The upright of a workshop crane leans back 14 degrees and carries the boom's fork on top. The datum is the centre of its foot; distances run up its axis.

- Foot: stands on a level plate, 90 mm front to back and 200 wide, with M16 bolts 70 mm either side of the centre under 30 mm washers.
- Top: a level fork, 90 mm wide and 94 long, its underside 1,199 mm above the foot plate.
- Jack bracket: 56 mm wide, on the front face. Its pin is at 324, 100 mm ahead of the axis.
- Two flat stays, one on each side, share one M16 cross bolt at 1,165.
- Worst case, level with the jack's pin at 324: 4.9 kN m of bending with 56 kN of compression.
- Workshop air, oil splashes.
- Yearly need: 3,000.

Bending with compression at the jack bracket sets the section. In 70 x 70 x 5 box tube of S355, 4.9 kN m / 24.2 cm³ gives 202 MPa and 56 kN / 12.4 cm² adds 45. The sum of 247 MPa stays under the yield of 355.

The 70 mm width takes the 56 mm bracket and keeps well clear of the foot bolts' washers. The tube's 10 mm corners leave a flat only 50 mm wide, so the bracket reaches 3 mm over the rounding on each side. Its side welds lie on the corners and must be built up there to a full 5 mm throat. The flat sides also give the stays a seat.

Both ends are sawn to the same 14 degree bevel, so the tube stands on the level plate and carries the level fork without packing. That makes it 1,236 mm long on its axis. The only holes are a 16.5 mm pair for the stays' bolt, drilled in line through both walls. The post is welded to its plate, fork and bracket in a jig, then powder coated.

CAD program (CadQuery, mm):

```python
"""Post."""

from math import cos, radians, tan
import cadquery as cq

TUBE = 70
POST_TUBE = (TUBE, TUBE, 5)
TUBE_CORNER = 2  # outside radius, in walls
M16_HOLE = 16.5
BIG_CASTER = (90, 120, 20)
BASE_Z = BIG_CASTER[1] + TUBE / 2
FOOT_PLATE = (90, 200, 8)
POST_Z, POST_TOP, LEAN = BASE_Z + TUBE / 2 + FOOT_PLATE[2], 1397, 14
POST_LENGTH = (POST_TOP - POST_Z) / cos(radians(LEAN))
STAY_ON_POST = 1165


def box_tube(section, length, lean):
    """Box tube along x, sawn to the same lean at both ends."""
    w, h, wall = section
    blank = cq.Workplane("YZ", origin=(-h, 0, 0))
    outside = blank.rect(w, h).extrude(length + 2 * h).edges("|X").fillet(TUBE_CORNER * wall)
    inside = (
        blank.rect(w - 2 * wall, h - 2 * wall)
        .extrude(length + 2 * h)
        .edges("|X")
        .fillet((TUBE_CORNER - 1) * wall)
    )
    run = h * tan(radians(lean))
    sawn = (
        cq.Workplane("XZ")
        .polyline([(-run, -h), (length - run, -h), (length + run, h), (run, h)])
        .close()
        .extrude(w, both=True)
    )
    return outside.cut(inside).intersect(sawn)


# A hole along y through both walls
stay_hole = cq.Workplane("XZ").center(STAY_ON_POST, 0).circle(M16_HOLE / 2).extrude(TUBE, both=True)

result = box_tube(POST_TUBE, POST_LENGTH, LEAN).cut(stay_hole)
```
